- Carries one end of a levelling rod on a palletizing robot.
- Datum: the middle of the rod's spherical bearing, 40 x 80 x 28.
- On one side, a spacer 52 across and 16 long separates the bearing from a boss. The boss's face is at 30 mm, and its seat is 40 across and 25 deep. Behind the seat is a 17.5 mm hole for an M16 screw, which can come only from behind; its tip reaches to 28 mm.
- On the other side, a cap closes the eye. It has a 70 mm bore and holds a thrust washer, 42 x 66, whose running face is 20.1 mm from the datum.
- The pin must hold the bearing's inner ring and keep the rod from rolling more than half a degree.
- Load 15 kN across the pin, both ways, while the rod swings.
- 800 a year.

The pin is a cantilever. At the boss's face 15 kN acts on a 30 mm lever, which gives 450 N m. On a 40 mm pin with an M16 thread inside, that is about 74 MPa. 42CrMo4 takes this reversing load with a wide margin. The shape is all round, so it is turned from bar.

The shank is 39.98 mm, a sliding fit in bearing and seat, and ends 1 mm short of the seat's floor. The screw therefore pulls ring, spacer and boss together. The thread is 32 mm deep, and the screw engages 26 mm.

The head has two steps. The first, 52 mm across and 1.5 mm high, touches only the inner ring. The second, 66 mm across, runs on the washer with 0.1 mm of play. Over its 33 mm radius that lets the rod roll by 0.17 degrees.

The model, in CadQuery:

```python
"""Rod pin."""

import cadquery as cq

EDGE = 0.6
SLIP = 0.04
SPHERICAL = (40, 80, 28)  # ISO 15 22208, sealed
SPACER_D = 52
SPACER_L = 16
PIN_SEAT = 25
PIN_HEAD = 6
THRUST = (42, 66, 1.5)
EYE_STAND = SPHERICAL[2] / 2 + SPACER_L  # from an eye's middle to the face that carries its pin
EYE_PIN_END = 1 - EYE_STAND - PIN_SEAT
THREAD_D, PITCH, THREAD_DEPTH = 16, 2, 32


def turned(d, z0, z1, chamfered):
    """A cylinder about Z from z0 to z1, with the edges of the chosen end faces chamfered."""
    return (
        cq.Workplane("XY", origin=(0, 0, z0))
        .circle(d / 2)
        .extrude(z1 - z0)
        .faces(chamfered)
        .edges()
        .chamfer(EDGE)
    )


def eye_pin():
    """The head clamps the inner ring alone; its wide face runs on the cap's thrust washer, so that the rod rolls less than half a degree."""
    top = SPHERICAL[2] / 2
    return (
        turned(SPHERICAL[0] - SLIP / 2, EYE_PIN_END, top, "<Z")
        .union(turned(SPACER_D, top, top + 1.5, "<Z"))
        .union(turned(THRUST[1], top + 1.5, top + PIN_HEAD, "<Z or >Z"))
    )


# tapped hole in the pin's end: the thread, then the core's run-out
result = (
    eye_pin()
    .faces("<Z")
    .workplane(origin=(0, 0, EYE_PIN_END))
    .cboreHole(THREAD_D - PITCH, THREAD_D, THREAD_DEPTH, THREAD_DEPTH + 3 * PITCH)
)
```
